In a robot's wrist joint a frameless motor needs a body that holds its stator and one rotor bearing. Distances run back from the face towards the gear. There a bearing plate, 90 mm across, centres itself with a 49.94 mm spigot 1 mm long. The stator, 49.94 mm in diameter, lies at 1.2 to 24 mm; a 15 × 24 × 5 bearing starts at 24.5 mm; a brake of 52.94 mm diameter sits at 31 mm, on three M2.5 screws on a 44 mm circle. Twelve M3 screws and two 4 mm pins on an 83 mm circle clamp gear, plate and this part to the arm, which has a 56 mm bore. The gear's reaction, up to 120 N m, passes through that clamped stack. The motor's leads leave towards the brake. Thirty a year.

Stator and bearing must share one axis, or the rotor runs off centre in its gap. I turn both seats in one clamping, from 6061-T6, which also leads the stator's heat into the arm.

The stator is bonded into a 50 mm bore and stops on a ledge 1 mm wide. The wall round it is 3 mm. Outside, 55.94 mm centres the cup in the arm's 56 mm bore.

The flange is 90 mm across and 4 mm thick, and the gear's torque passes through it by friction. Twelve M3 screws at about 3.8 kN, with a friction of 0.15 at 41.5 mm radius, hold some 280 N m against the 120 asked.

The bearing's seat is 5.2 mm deep for a ring 5 mm wide. The ring is pressed in by 0.01 mm, so the rotor has no free end float; the 0.2 mm behind the ring keeps the two bearings from being squeezed between their shoulders. The floor is 6.5 mm thick and takes the brake's three threads. A recess 2 mm deep behind it centres the brake, and a 5.5 mm hole passes the leads.

The model, in CadQuery:

```python
"""Motor cup 20 wide. Z = 0 is the gear's output face; the cup's face towards the gear lies at Z = -39, and the brake further down."""

import cadquery as cq

CLEAR = {2.5: 2.9, 3: 3.4, 4: 4.5, 5: 5.5, 6: 6.6, 8: 9, 10: 11}
PILOT_PLAY = 0.06
SEAT_GRIP = 0.01  # thin rings take less

# depths count back from the output face
d, length, plate, flange = 90, 36, 3, 4
pcd, m, n, pin_d = 83, 3, 12, 4
stator_d, stator_l = 50, 23
brake_m = 2.5
race, width = 24 - SEAT_GRIP, 5  # bearing 6802

seat = length + plate + flange
cup_d = stator_d + 6
stator_top = length + plate + 1
cup_floor = stator_top + stator_l + 0.5
cup_end = cup_floor + width + 1.5
brake_d = cup_d - 3
lead_r = stator_d / 2 - 4

top, ledge, floor = -length - plate, -stator_top - stator_l, -cup_floor - width - 0.2  # 0.2 of room behind the pressed ring
pilot_r = (cup_d - PILOT_PLAY) / 2
rim = -cup_end - 2

# half section, (radius, z), with its chamfers
profile = [
    (stator_d / 2, top - 0.3),
    (stator_d / 2 + 0.3, top),
    (d / 2 - 0.3, top),
    (d / 2, top - 0.3),
    (d / 2, -seat + 0.3),
    (d / 2 - 0.3, -seat),
    (pilot_r, -seat),
    (pilot_r, rim + 0.5),
    (pilot_r - 0.5, rim),
    (brake_d / 2 + 0.3, rim),
    (brake_d / 2, rim + 0.3),
    (brake_d / 2, -cup_end),
    (race / 2 - 1.5, -cup_end),
    (race / 2 - 1.5, floor),
    (race / 2, floor),
    (race / 2, -cup_floor - 0.3),
    (race / 2 + 0.3, -cup_floor),
    (stator_d / 2 - 1, -cup_floor),
    (stator_d / 2 - 1, ledge),
    (stator_d / 2, ledge),
]
part = cq.Workplane("XZ").polyline(profile).close().revolve(360, (0, 0), (0, 1))

# case screws and pins, through the flange
flange_face = cq.Workplane("XY", origin=(0, 0, top))
part = (
    part.copyWorkplane(flange_face)
    .polarArray(pcd / 2, 180 / n, 360, n)
    .circle(CLEAR[m] / 2)
    .cutBlind(-flange)
    .copyWorkplane(flange_face)
    .pushPoints([(pcd / 2, 0), (-pcd / 2, 0)])
    .circle(pin_d / 2)
    .cutBlind(-flange)
)

# brake screws and the leads, through the cup's floor
floor_face = cq.Workplane("XY", origin=(0, 0, -cup_floor))
part = (
    part.copyWorkplane(floor_face)
    .polarArray((brake_d - 9) / 2, 60, 360, 3)
    .circle(brake_m / 2)
    .cutBlind(cup_floor - cup_end)
    .copyWorkplane(floor_face)
    .pushPoints([(lead_r, 0)])
    .circle(5.5 / 2)
    .cutBlind(cup_floor - cup_end)
)

result = part
```
